Two disc thyristors are squeezed against this sink, which carries their current and soaks up their heat. There is no fan. Quantity: 3,000 a year.

Datum: the middle of the disc face; x lengthwise, y into the sink, z up. The discs have 30 mm poles at x ±29, each centred by a 3.5 x 8 roll pin that stands out 1.3. Behind each disc a 20 mm pad presses with 8.6 kN. The pads' springs are 25 across, and the steel bar behind them is 30 high; bar and springs must lie within the sink's depth, up to 17.2 mm behind the pressed face. Clamp bolts pass at x 0 and ±58 in 9.8 mm sleeves.

A busbar lies on top at z 53, with M10 bolts at x -54, -8.5 and 54, y 16.5. Feet fix below at z -53, M6, x ±46.5, y 16.5. Other live metal limits y to 38 and the length to 140.

A start puts 25.5 kJ into the sink in 30 s; hold the mean rise under 40 K.

The sink conducts, stores heat and takes a clamp, all with one constant section. That suits an extrusion in 6101-T6, a conductor alloy, sawn to 133 and nickel plated for the contact faces. As extruded, the disc face can be some tenths out of flat, and the discs need about 0.02 under each pole; so the die leaves 0.5 extra there, which is milled off before plating.

The section is 33 x 106. A channel 32 high in its back takes the springs and the 30 mm bar. The web left behind the discs is 13 thick. At 45 degrees the pad's load spreads from 20 to 46 mm, wider than the 30 mm pole, so the disc is pressed evenly. The steel bar ends 30.2 from the disc face, inside the 33.

The sink weighs about 0.9 kg: 25,500 / (0.9 x 900) = 31 K.

Seven slots, 4.5 wide and only 8 deep, make fins that shed the heat between starts and are easy on the die.

Sleeve holes are 10.2, which leaves 0.2 all round. The M10 threads are 19 deep in the top and the M6 threads 14 deep below. The pin holes are 6.7 deep, so that 1.3 of each pin stands out.

The model, in build123d:

```python
"""Heat sink on the load side of the discs. The line sink, on their other face, shares this program; side chooses."""

from build123d import *

FOOT_SCREW = 20
SINK_L, SINK_W, SINK_H, SINK_WEB, CHANNEL = 133, 33, 106, 13, 32
LINE_SINK_W, LINE_SINK_WEB, LINE_SINK_STEP = 46, 29, 11  # the heavier sink on the discs' other face
SINK_SIZE = {"load": (SINK_W, SINK_WEB), "line": (LINE_SINK_W, LINE_SINK_WEB)}
FIN, FIN_PITCH, FIN_DEPTH = 2.5, 7, 8
LIP, LIP_DEPTH = 3, 9
BAR_BOLT_AT = (-54, 8.5, 54)  # M10
SINK_TAPS = {"line": BAR_BOLT_AT, "load": [-x for x in BAR_BOLT_AT]}
BAR_TAP, FOOT_TAP = 19, 14  # depths
PIN_D, PIN_L, PIN_OUT = 3.5, 8, 1.3
CLAMP_PITCH = 58
CLAMP_X = (-CLAMP_PITCH, 0, CLAMP_PITCH)
DISC_X = (-CLAMP_PITCH / 2, CLAMP_PITCH / 2)
SLEEVE_HOLE = {"load": 10.2, "line": 9.1}  # the line sink holds the sleeves' tips clear of the discs
POCKET_D = 25.5
POCKET_DEPTH = 8.5
THERMOSTAT_IN, THERMOSTAT_EARS, THERMOSTAT_TAP = 10, (-12, 12), 7  # on the line sink's end, so far from the disc face


def sink_section(side):
    """The extrusion: the disc face on the y axis, the clamp's channel and the fins toward +x."""
    (width, web), gap = SINK_SIZE[side], FIN_PITCH - FIN
    first = CHANNEL / 2 + FIN + gap / 2
    with BuildSketch() as section:
        Rectangle(width, SINK_H, align=(Align.MIN, Align.CENTER))
        with Locations((width, 0)):
            RectangleRounded(2 * (width - web), CHANNEL, 1, mode=Mode.SUBTRACT)
            with Locations([(0, first + i * FIN_PITCH) for i in range(3)] + [(0, -first - i * FIN_PITCH) for i in range(4)]):
                SlotOverall(2 * FIN_DEPTH, gap, mode=Mode.SUBTRACT)
        if side == "load":
            with Locations((width - 1.5 * LIP, SINK_H / 2)):
                SlotOverall(2 * LIP_DEPTH, LIP, rotation=90, mode=Mode.SUBTRACT)
        else:
            with Locations((width, SINK_H / 2)):
                RectangleRounded(2 * (width - SINK_W), 2 * LINE_SINK_STEP, 1, mode=Mode.SUBTRACT)
        fillet(section.vertices().group_by(Axis.X)[-1], 0.6)
    return section.sketch


side = "load"

with BuildPart() as sink:
    with BuildSketch(Plane.YZ):
        add(sink_section(side))
    extrude(amount=SINK_L / 2, both=True)
    with Locations(Plane.XZ):
        with Locations([(x, 0) for x in CLAMP_X]):
            Hole(SLEEVE_HOLE[side] / 2)
        with Locations([(x, 0) for x in DISC_X]):
            Hole(PIN_D / 2, PIN_L - PIN_OUT)
    with Locations([(x, SINK_W / 2, SINK_H / 2) for x in SINK_TAPS[side]]):
        Hole(5, BAR_TAP)
    with Locations([(s * (SINK_L / 2 - FOOT_SCREW), SINK_W / 2, -SINK_H / 2) for s in (-1, 1)]):
        Hole(3, FOOT_TAP)
    if side == "line":
        with Locations([Pos(x, LINE_SINK_WEB) * Rot(X=-90) for x in CLAMP_X]):
            Hole(POCKET_D / 2, POCKET_DEPTH)
        with Locations([Pos(-SINK_L / 2, THERMOSTAT_IN, z) * Rot(Y=-90) for z in THERMOSTAT_EARS]):
            Hole(1.5, THERMOSTAT_TAP)  # M3

result = sink.part
```
